At the top of a drone a display hub spins round a fixed mast, just under the plate of a guard cage. This part links all three.

Distances are measured down from the plate's lower face.
- Plate: 2 mm thick, four 3.4 mm holes at 15.5 mm radius, every 90°, the first 45° from the mast's cross hole; M3 x 6 screws from above.
- Mast: 12 mm tube, with a cross hole at 9 mm for a 3 mm spring pin, 20 mm long.
- Bearing: 15 mm bore, 7 mm wide, its upper face at 20.7 mm. It is kept on by a spiral ring 1 mm thick.
- The spinning hub, from 18.7 to 21.7 mm, has a 21 mm opening.
- The mast must not rattle.
- Load: about 20 N sideways. 5 a year.

Everything here shares one axis, so the part is turned from 6061-T6 bar, stepping down from the plate to the bearing.

A flange of 38 x 4 mm takes the plate's four screws in M3 threads, and an M3 x 6 fills the 4 mm. Below it a 21 mm boss surrounds the cross pin, so the 20 mm pin ends inside the metal. Two M3 set screws at right angles to the pin take up the play between the 12.05 mm bore and the mast.

The body then narrows to 18 mm, which passes the hub's opening with 1.5 mm to spare and forms the bearing's shoulder at 20.7 mm. The seat is 15.01 mm, a light press fit. Beyond the bearing a groove 1.1 mm wide and 14.3 mm across holds the spiral ring. The wall there is 1.1 mm, the thinnest place, but it lies beyond the bearing's load.

CAD program (CadQuery, mm):

```python
"""Mast journal. A cross pin holds it on the mast's top, and two set screws take up the play; its flange, at z = 0, takes the top plate. Drawn upside down: z runs down from the plate's lower face."""

from math import cos, radians, sin, sqrt
import cadquery as cq

PLATE = 2
M3 = 3
PIN_D = 3
LEAD_IN = 0.4
EDGE = 177.5
CAGE_R = EDGE * sqrt(58 + 18 * sqrt(5)) / 4
POLE_R = EDGE / (2 * sin(radians(36)))
POLE_H = sqrt(CAGE_R**2 - POLE_R**2)
LUG_T = 6
BASE_Z = 28
CENTRE_Z = BASE_Z - LUG_T / 2 + POLE_H
TOP_Z = CENTRE_Z + POLE_H - LUG_T / 2 - PLATE
BEARING_BORE = 15
POLE_BEARING_W = 7
SEAT_D = BEARING_BORE + 0.01  # m5
RECESS = 1  # the bearing sits this deep in the hub's lower face
HOUSING_D = 38
HOUSING_BOLTS = 15.5
CLIP_GROOVE_D, CLIP_GROOVE_W, CLIP_END = 14.3, 1.1, 3  # groove to DIN 471
RIB_R = 396
RIB_DEPTH = 4
RIB_POLE = 13
RIB_STRAIGHT = 4
RIB_KNEE = 24
RIB_MID = RIB_R - RIB_DEPTH / 2
RIB_SLOT_DEPTH = 1
RIB_H = (RIB_MID - RIB_KNEE) * cos(radians(RIB_POLE)) + RIB_STRAIGHT * sin(radians(RIB_POLE)) + RIB_KNEE
RIB_SEAT = RIB_H + RIB_DEPTH / 2
UPPER_HUB_Z = CENTRE_Z + RIB_SEAT - RIB_SLOT_DEPTH
JOURNAL_BORE, JOURNAL_FLANGE, JOURNAL_BODY, JOURNAL_SCREW = 12.05, 4, 18, 9
JOURNAL_BOSS, JOURNAL_BOSS_L = 21, 14
JOURNAL_SHOULDER = TOP_Z - UPPER_HUB_Z - RECESS
JOURNAL_L = JOURNAL_SHOULDER + POLE_BEARING_W + CLIP_END

groove = JOURNAL_SHOULDER + POLE_BEARING_W
clip_groove = (
    cq.Workplane("XY", origin=(0, 0, groove))
    .circle(BEARING_BORE)
    .circle(CLIP_GROOVE_D / 2)
    .extrude(CLIP_GROOVE_W)
)

journal = (
    cq.Workplane("XY")
    .circle(HOUSING_D / 2)
    .extrude(JOURNAL_FLANGE)
    .faces(">Z")
    .workplane()
    .circle(JOURNAL_BOSS / 2)
    .extrude(JOURNAL_BOSS_L - JOURNAL_FLANGE)
    .faces(">Z")
    .workplane()
    .circle(JOURNAL_BODY / 2)
    .extrude(JOURNAL_SHOULDER - JOURNAL_BOSS_L)
    .faces(">Z")
    .workplane()
    .circle(SEAT_D / 2)
    .extrude(JOURNAL_L - JOURNAL_SHOULDER)
    .faces(">Z")
    .edges()
    .chamfer(LEAD_IN)
    .cut(clip_groove)
    .faces("<Z")
    .workplane()
    .hole(JOURNAL_BORE)
    .faces("<Z")
    .workplane()
    .polarArray(HOUSING_BOLTS, 45, 360, 4)
    .hole(M3)
)
for plane, d in (("YZ", M3), ("XZ", PIN_D)):
    journal = journal.cut(
        cq.Workplane(plane).center(0, JOURNAL_SCREW).circle(d / 2).extrude(JOURNAL_BODY, both=True)
    )

result = journal
```
